This is the middle of a drone's lower wing: a pod with two wing stubs. It carries an equipment tray, and the 3.65 kg aircraft hangs from it when lifted by the belly skid. 50 a year, outdoor use.

Datum: floor, under the wing's chord plane; x span, y to the back, z to the nose.
- Pod z = 113 to 494, at most 144 wide, belly at y = -42. Lid joint at y = 27, with a fin standing on it behind z = 150 and four 6 x 3 magnets at (±18.5, 140) and (±56, 400).
- Wing panels meet it at x = ±161, chord z = 149 to 389. Their 10 mm spars enter at y = 2, z = 242 and 320, rising outward 3 degrees. They end in clamps on the tray, whose mouths are at x = ±48.
- Tray underside y = -16; its two 8.2 x 5.2 holes sit at (±38, 281).
- Nose on a plywood frame glued to the front face, z = 494; the tray's tongue, 68 wide, runs through it to z = 498.
- Skid up to 38 wide, seated at y = -38 from z = 250 to 440. Fingers reach under its handle, z = 326 to 421.
- Belly covers x = ±76 to ±132, z = 231 to 348, inner face y = -3, over lead slack.

The piece must be light, hold a tray accurately and let spars and leads through, so I pour it in polyurethane foam in a closed mould. For 50 a year that avoids costly tools.

The bay opens at the lid joint with 1 degree of draft and leaves about 5 mm of wall at the belly's sides and 3.5 mm over the skid's seat. Three 5 mm formers carry the tray. Two pegs on the middle one enter its holes and also locate the drilling jig, so spars and tray share one reference.

Slides in the mould form three hollows through each stub. They save foam, and the middle one takes the leads. The spar holes are drilled afterwards to 10.2 mm at the 3 degree angle.

Under the skid's handle I recess the belly to y = -31, with flared sides for the fingers. The bay floor rises there to keep 3.5 mm of wall. A notch in each flank lets a fingertip under the lid.

The model, in build123d:

```python
"""Near centre section."""

import functools
import math
from build123d import *

ROOT = 161  # seam between centre section and panel
DIHEDRAL = 3
BOND = 0.2
DRAFT = 1
SHELL = 3.5
POD_SHELL = 5
RIB = 4
TRAILING = 3  # thickness of every trailing edge
REFLEX = 0.8  # share of the chord at which the mean line crosses the chord
STUB_ROWS = [(34, 474, 148, 0.19, 0), (46, 466, 158, 0.18, 0.01), (56, 456, 161.5, 0.17, 0.02), (72, 433, 160, 0.145, 0.05),
             (90, 417.5, 157.5, 0.124, 0.1), (110, 408, 155, 0.114, 0.13), (132, 399, 152, 0.11, 0.15), (ROOT, 389, 149, 0.11, 0.15)]
LINE_W = 2
LINE_DEEP = 0.8
PATCH_X, PATCH_Z, PATCH_FLOOR, FLANK_X = (76, 132), (231, 348), -3, 66
SPAR_D = 10
SPAR_Y = 2
FRONT_SPAR_Z, REAR_SPAR_Z = 320, 242
FRONT_SPAR_L = 360
REAR_SPAR_L = 510
SPARS = ((FRONT_SPAR_Z, FRONT_SPAR_L), (REAR_SPAR_Z, REAR_SPAR_L))
LOOM_Z = (FRONT_SPAR_Z + REAR_SPAR_Z) / 2  # the leads run midway between the spars
ROOT_CORES = ((0, 212, 7, 30), (2, LOOM_Z, 16, 60), (2.5, 349, 15, 40))  # y, z, height and length of the hollows that run through each stub
TAIL = 113
NOSE_SEAM = 494
POD_ROWS = [(TAIL, 22, 6, 34), (117, 27.5, 9, 37), (124, 31, 11.5, 38.5), (137, 36, 15.5, 40), (160, 45, 23, 43), (200, 58, 34, 48), (230, 64.5, 39.5, 51),
            (260, 69, 42, 53), (330, 72, 42, 55), (395, 71.5, 42, 55), (430, 69, 42, 55), (470, 63, 40.5, 54), (NOSE_SEAM, 58, 38, 52)]
FULLNESS = (2.8, 2.3)  # of belly and back; 2 is an ellipse
KEEL = [(TAIL - 5, -1.5), (195, -29), (250, -38), (440, -38), (NOSE_SEAM + 2, -34)]  # (z, y): floor of the skid's seat
GRIP_W, GRIP_Z, GRIP_FLOOR = 64, (331, 400), -31
PORT_W, PORT_Z = 65, (253, 317)  # moulded cut line of a camera port
DECK = 27  # where the canopy meets the centre section
BAY = [(28, 147), (45.5, 200), (57, 260), (60.5, 330), (59.5, 384), (49.5, 394), (49.5, 406), (59, 416), (48.5, 488)]  # (half width, z) at the deck
FORMER_Z, MOUTH_W, LEDGE = (216, LOOM_Z, 415), 74, -16  # the tray lies on the formers and on the sill of the mouth
PEG_X, PEG_W = 38, 8  # two pegs on the middle former locate the tray, and the jig that drills the spar holes
TRAY_T = 2
FINGER_Z, FINGER_W, FINGER_DEEP = 455, 22, 14  # a notch in each flank lets a fingertip under the lid
MAGNET_D, MAGNET_H = 6, 3
CANOPY_MAGNETS = ((18.5, 140), (56, 400))  # (x, z) of the lid's magnets on one side
SKID_ROWS = [(141, 3, 5, 5, -15), (147, 5.5, 8, 6, -17), (160, 7.5, 10, 7, -21), (197, 11.5, 12, 7, -32), (240, 16, 14, 7, -39), (300, 19, 16, 7, -40),
             (330, 19, 17, 7, -40), (420, 19, 17, 7, -40), (448, 18.5, 16, 7, -40), (472, 16.5, 14, 7, -39), (495, 12.5, 12, 7, -37),
             (506, 10, 10, 6, -37), (512, 6.5, 7, 5, -37), (515, 3, 4, 4, -37)]
JUNCTION_X = 48


def plan(y):
    """A sketch plane along the wing at y, drawn in (x, z); it extrudes toward the belly."""
    return Plane.XZ.offset(-y)


def both(points):
    """Points with their mirror images across the middle."""
    return [(side * x, v) for x, v in points for side in (1, -1)]


def closed(half):
    """An outline from its right half."""
    return [*half, *((-x, z) for x, z in reversed(half))]


def middle(pair):
    return (pair[0] + pair[1]) / 2


def span(pair):
    return pair[1] - pair[0]


def faired(rows, count):
    """Rows at even steps, on curves that pass through the given ones and never overshoot them."""
    steps = [math.dist(a[:2], b[:2]) for a, b in zip(rows, rows[1:])]
    rates = [[(v - u) / h for u, v in zip(a, b)] for a, b, h in zip(rows, rows[1:], steps)]
    slopes = [rates[0], *([2 * p * q / (p + q) if p * q > 0 else 0 for p, q in zip(a, b)] for a, b in zip(rates, rates[1:])), rates[-1]]
    out = []
    for i in range(count - 1):
        s, k = i * sum(steps) / (count - 1), 0
        while s > steps[k]:
            s, k = s - steps[k], k + 1
        t, h = s / steps[k], steps[k]
        out.append([(1 + 2 * t) * (1 - t) ** 2 * a + t * (1 - t) ** 2 * h * p + t * t * (3 - 2 * t) * b + t * t * (t - 1) * h * q
                    for a, b, p, q in zip(rows[k], rows[k + 1], slopes[k], slopes[k + 1])])
    return [*out, rows[-1]]


def half_thickness(s, chord, ratio):
    """NACA four-digit thickness at the share s of the chord, opened to a blunt trailing edge."""
    return 5 * ratio * chord * (0.2969 * s ** 0.5 - 0.126 * s - 0.3516 * s ** 2 + 0.2843 * s ** 3 - 0.1036 * s ** 4) + TRAILING / 2 * s ** 0.5


def foil(lead, trail, ratio, camber=0):
    """(height, z) round an aerofoil: from the trailing edge over the back to the nose, and back along the belly."""
    chord, shares = lead - trail, [(k / 12) ** 2 for k in range(13)]
    stations = [(s, 1) for s in reversed(shares)] + [(s, -1) for s in shares[1:]]
    return [(camber * chord * s * (1 - s) * (REFLEX - s) + side * half_thickness(s, chord, ratio), lead - s * chord) for s, side in stations]


def foil_wire(points):
    return Wire([Edge.make_spline([Vector(p) for p in points], parameters=list(range(len(points)))), Edge.make_line(points[-1], points[0])])


def wing_body(rows, count):
    return Solid.make_loft([foil_wire([(x, y, z) for y, z in foil(*section)]) for x, *section in faired(rows, count)])


def oval(z, half, belly, back, y=0, full_belly=FULLNESS[0], full_back=FULLNESS[1]):
    """A pod's section at z, widest at y."""
    points = []
    for k in range(24):
        across, high = math.sin(k * math.pi / 12), math.cos(k * math.pi / 12)
        depth, full = (back, full_back) if high > 0 else (belly, full_belly)
        swell = (abs(across) ** full + abs(high) ** full) ** (-1 / full)
        points.append(Vector(half * across * swell, y + depth * high * swell, z))
    return Wire([Edge.make_spline(points, periodic=True, parameters=list(range(25)))])


def pod_body(rows, count, wall=0):
    return Solid.make_loft([oval(z, half - wall, belly - wall, back - wall, *rest) for z, half, belly, back, *rest in faired(rows, count)])


@functools.cache
def pod_skin():
    return pod_body(POD_ROWS, 40)


@functools.cache
def stub_skin():
    return wing_body(STUB_ROWS, 12)


def panel_place(side):
    """From a panel lying flat to its place on the centre section."""
    return Pos(side * ROOT, 0, 0) * Rot(0, 0, side * DIHEDRAL) * Pos(-side * ROOT, 0, 0)


def mirrored(piece):
    with BuildPart() as other:
        mirror(piece, about=Plane.YZ)
    return other.part


def belly_side():
    """All that lies to the belly side of the keel line."""
    with BuildPart() as side:
        with BuildSketch(Plane.YZ):
            Polygon(*[(y, z) for z, y in KEEL], (-90, KEEL[-1][0]), (-90, KEEL[0][0]), align=None)
        extrude(amount=40, both=True)
    return side.part


def bay_outline(inset=0):
    with BuildSketch() as outline:
        Polygon(*closed(BAY), align=None)
        if inset:
            offset(amount=-inset, kind=Kind.INTERSECTION)
        fillet(outline.vertices(), max(7 - inset, 3))
    return outline.sketch


def shell_room(skin, cells, way, start=0, wall=SHELL):
    """What a shell leaves free under its wall, from y = start toward the back (1) or the belly (-1)."""
    with BuildPart() as room:
        extrude(plan(start) * cells, amount=30, dir=(0, way, 0))
        add(Pos(0, -way * wall, 0) * skin, mode=Mode.INTERSECT)
    return room.part


@functools.cache
def bay_room():
    """The equipment bay. Its floor clears the keel and the hand grip, and its mouth opens into the nose"""
    grip, (z0, z1) = GRIP_FLOOR + SHELL, (GRIP_Z[0] - SHELL, GRIP_Z[1] + SHELL)
    keel = [(y + SHELL, z) for z, y in KEEL]
    with BuildPart() as bay:
        extrude(plan(DECK + 1) * bay_outline(), amount=DECK + 40, dir=(0, -1, 0), taper=DRAFT)
        add(Pos(0, POD_SHELL, 0) * pod_skin(), mode=Mode.INTERSECT)
        with BuildSketch(Plane.YZ):
            Polygon(*keel[:3], (keel[2][0], z0), (grip, z0), (grip, z1), (keel[3][0], z1), *keel[3:], (-50, keel[-1][1]), (-50, keel[0][1]), align=None)
            with Locations(*[(LEDGE, z) for z in FORMER_Z]):
                Rectangle(30, POD_SHELL, align=(Align.MAX, Align.CENTER))
        extrude(amount=80, both=True, mode=Mode.SUBTRACT)
        with Locations(*[(x, LEDGE, FORMER_Z[1]) for x in (PEG_X, -PEG_X)]):
            Box(PEG_W, 2 * TRAY_T + 2, POD_SHELL, mode=Mode.SUBTRACT)
        with Locations((0, LEDGE, BAY[-1][1] - 5)):
            Box(MOUTH_W, DECK + 1 - LEDGE, 20, align=(Align.CENTER, Align.MIN, Align.MIN))
    return bay.part


def patch_outline(inset=0):
    with BuildSketch() as outline:
        with Locations((middle(PATCH_X), middle(PATCH_Z))):
            RectangleRounded(span(PATCH_X) - 2 * inset, span(PATCH_Z) - 2 * inset, 4)
    return outline.sketch


@functools.cache
def wiring_bays():
    """Each root patch's seat, and the hollow under it, which takes the slack of the wing's leads"""
    with BuildPart() as bays:
        add(shell_room(stub_skin(), patch_outline(RIB), 1, PATCH_FLOOR))
        extrude(plan(PATCH_FLOOR) * patch_outline(), amount=25, dir=(0, -1, 0))
        mirror(about=Plane.YZ)
    return bays.part


def root_hollows(side, beyond=2):
    """They run from a stub's root face into the bay; the leads pass through the middle one"""
    with BuildPart() as hollows:
        with BuildSketch(Plane.YZ.offset(side * (ROOT + beyond))):
            for y, z, high, length in ROOT_CORES:
                with Locations((y, z)):
                    SlotOverall(length, high, rotation=90)
        extrude(amount=-side * (ROOT + beyond - PEG_X))
    return hollows.part


def spar_holes(side):
    """Drilled through a stub at the dihedral"""
    return [panel_place(side) * Solid.make_cylinder((SPAR_D + BOND) / 2, ROOT + 2 - JUNCTION_X, Plane((side * (ROOT + 2), SPAR_Y, z), z_dir=(-side, 0, 0))) for z, _ in SPARS]


def stub_lines():
    """The moulded lines that run on from the right root patch: to the pod's flank, to the panel's cover and to the trailing edge."""
    (inner, outer), (aft, fore), corner = PATCH_X, PATCH_Z, (Align.MAX, Align.MAX)
    with BuildPart() as lines:
        with BuildSketch(plan(0)):
            with Locations((ROOT, aft + LINE_W)):
                Rectangle(ROOT - FLANK_X, LINE_W, align=corner)
            with Locations((ROOT, fore)):
                Rectangle(ROOT - inner, LINE_W, align=corner)
            with Locations((outer, fore)):
                Rectangle(LINE_W, fore - TAIL, align=corner)
        extrude(amount=30)
        add(Pos(0, LINE_DEEP, 0) * stub_skin(), mode=Mode.SUBTRACT)
    return lines.part


def magnet_pockets(points, y, depth):
    with BuildPart() as pockets:
        with BuildSketch(plan(y)):
            with Locations(*points):
                Circle((MAGNET_D + BOND) / 2)
        extrude(amount=depth)
    return pockets.part


@functools.cache
def centre_blank():
    """Pod and wing stubs with all their hollows, before hand grip, skid seat and spar holes are cut."""
    with BuildPart() as stub:
        add(stub_skin())
        add(stub_lines(), mode=Mode.SUBTRACT)
    with BuildPart() as centre:
        add(pod_skin())
        add(stub.part)
        add(mirrored(stub.part))
        split(bisect_by=plan(DECK))
        add(bay_room(), mode=Mode.SUBTRACT)
        add(magnet_pockets(both(CANOPY_MAGNETS), DECK, MAGNET_H), mode=Mode.SUBTRACT)
        add(wiring_bays(), mode=Mode.SUBTRACT)
        add([root_hollows(1), root_hollows(-1)], mode=Mode.SUBTRACT)
        with BuildSketch(Plane.YZ):
            with Locations((DECK, FINGER_Z)):
                RectangleRounded(2 * FINGER_DEEP, FINGER_W, 6)
        extrude(amount=ROOT, both=True, mode=Mode.SUBTRACT)
        with BuildSketch(plan(KEEL[2][1] - 0.5)):
            with Locations((0, middle(PORT_Z))):
                RectangleRounded(PORT_W, span(PORT_Z), 4)
                RectangleRounded(PORT_W - 2 * LINE_W, span(PORT_Z) - 2 * LINE_W, 4 - LINE_W, mode=Mode.SUBTRACT)
        extrude(amount=10, mode=Mode.SUBTRACT)
    return centre.part


def skid_seat():
    rows = faired([row[:2] for row in SKID_ROWS], 30)
    edge = [(half + 0.5, z) for z, half in rows]
    with BuildPart() as seat:
        with BuildSketch(plan(0)):
            with BuildLine():
                Spline(*edge)
                Spline(*[(-x, z) for x, z in edge])
                for x, z, beyond in ((*edge[0], -2), (*edge[-1], 2)):
                    ThreePointArc((x, z), (0, z + beyond), (-x, z))
            make_face()
        extrude(amount=60)
        add(belly_side(), mode=Mode.INTERSECT)
    return seat.part


drilled = True

with BuildPart() as centre:
    add(centre_blank())
    with BuildSketch(plan(GRIP_FLOOR)):
        with Locations((0, middle(GRIP_Z))):
            RectangleRounded(GRIP_W - 2, span(GRIP_Z) - 2, 6)
    extrude(amount=15, taper=-8, mode=Mode.SUBTRACT)
    add(skid_seat(), mode=Mode.SUBTRACT)
    if drilled:
        add(spar_holes(1) + spar_holes(-1), mode=Mode.SUBTRACT)

result = centre.part
```
